We need the panel that closes the top of a foam-filled refrigerator cabinet, together with the strip of front above its door opening. Measure from the cabinet's front face, centreline and top.

- Side walls: 597 mm apart outside. Their 12 mm top flanges, 0.6 mm thick, lie over your panel. Their front flanges end 270 mm from the centreline, their rear flanges 283.5 mm.
- Door opening: starts 81 mm below the top.
- Rear wall: outer face at 489.4 mm.
- The door's magnetic seal must hold on the front, from 70 to 79 mm below the top.
- Through the front, 36 mm down: M5 screws at ±236 and ±248 mm, and an 8 mm cable tube at +262 mm. At ±155 mm, 24 mm down: 3.5 mm screws.

Foam bonds to the inside. The outside is wiped with water and 70% ethanol. 12,000 a year.

The seal's magnet rules out aluminium and plastic, so this is galvanised steel, powder coated against wiping. The foam stiffens it, and 0.6 mm is enough.

One stamped blank gives three faces:
- the top
- a front flange 80.4 mm high, down to the door opening
- a 15 mm rear flange that laps over the rear wall

The bends have an inner radius of 0.6 mm, one thickness.

The flat top runs out to ±296 mm, so 9.5 mm of it lies under each side wall's flange and the seam can be stuck before foaming. There it is set back 2.5 mm at front and rear, clear of the side walls' upright flanges. The front flange stops at ±269.6 mm, leaving a 0.4 mm gap to its neighbours in the same plane.

The set-back leaves a slot at each corner, up to 1.9 mm wide, where foam would come out and water get in. So these slots and the front gaps are filled from outside with neutral silicone, which stands water and ethanol. It is smoothed flush, as the door's seal crosses the front gaps, and sets for a day before foaming.

Holes are 5.5 mm for the M5 screws, 8.2 mm for the tube and 4 mm for the small screws.

CAD program (FreeCAD, mm):

```python
"""Top. Heights run up from the floor: the cabinet's top is at z = 819."""

import FreeCAD as App
import Part
from FreeCAD import Vector

HALF = 298.5
DEPTH = 490
TOP = 819
SHEET = 0.6
SEAM_X = 270
SEAM_GAP = 0.4
HEADER_Z = 738
SLEEVE_D = 8
FASCIA_SCREWS = [(-155, 795), (155, 795)]
UPPER_XS, UPPER_Z, CONDUIT_X = (236, 248), 783, 262


def bend(shape, level, radius):
    """Rounds the edges along x at a height."""
    edges = [e for e in shape.Edges if e.BoundBox.XLength > 1 and abs(e.CenterOfMass.z - level) < 0.01]
    return shape.makeFillet(radius, edges)


z = TOP - SHEET

# Folded sheet: rear lip, top and front
x = SEAM_GAP - SEAM_X
section = [
    (DEPTH, z - 15),
    (DEPTH, z),
    (0, z),
    (0, HEADER_Z),
    (SHEET, HEADER_Z),
    (SHEET, z - SHEET),
    (DEPTH - SHEET, z - SHEET),
    (DEPTH - SHEET, z - 15),
]
wire = Part.makePolygon([Vector(x, u, v) for u, v in section + section[:1]])
folded = Part.Face(wire).extrude(Vector(2 * (SEAM_X - SEAM_GAP), 0, 0))
folded = bend(folded, z, 2 * SHEET)
folded = bend(folded, z - SHEET, SHEET)

# The top runs on past the folds at both sides; silicone fills the slots at its corners before foaming
plate = Part.makeBox(2 * (HALF - 2.5), DEPTH - 5, SHEET, Vector(2.5 - HALF, 2.5, z - SHEET))
body = folded.fuse(plate).removeSplitter()

# Holes through the front
holes = [(5.5, side * u, UPPER_Z) for u in UPPER_XS for side in (-1, 1)]
holes += [(SLEEVE_D + 0.2, CONDUIT_X, UPPER_Z)]
holes += [(4, u, v) for u, v in FASCIA_SCREWS]
result = body.cut([Part.makeCylinder(d / 2, SHEET + 2, Vector(u, -1, v), Vector(0, 1, 0)) for d, u, v in holes])

Part.show(result)
```
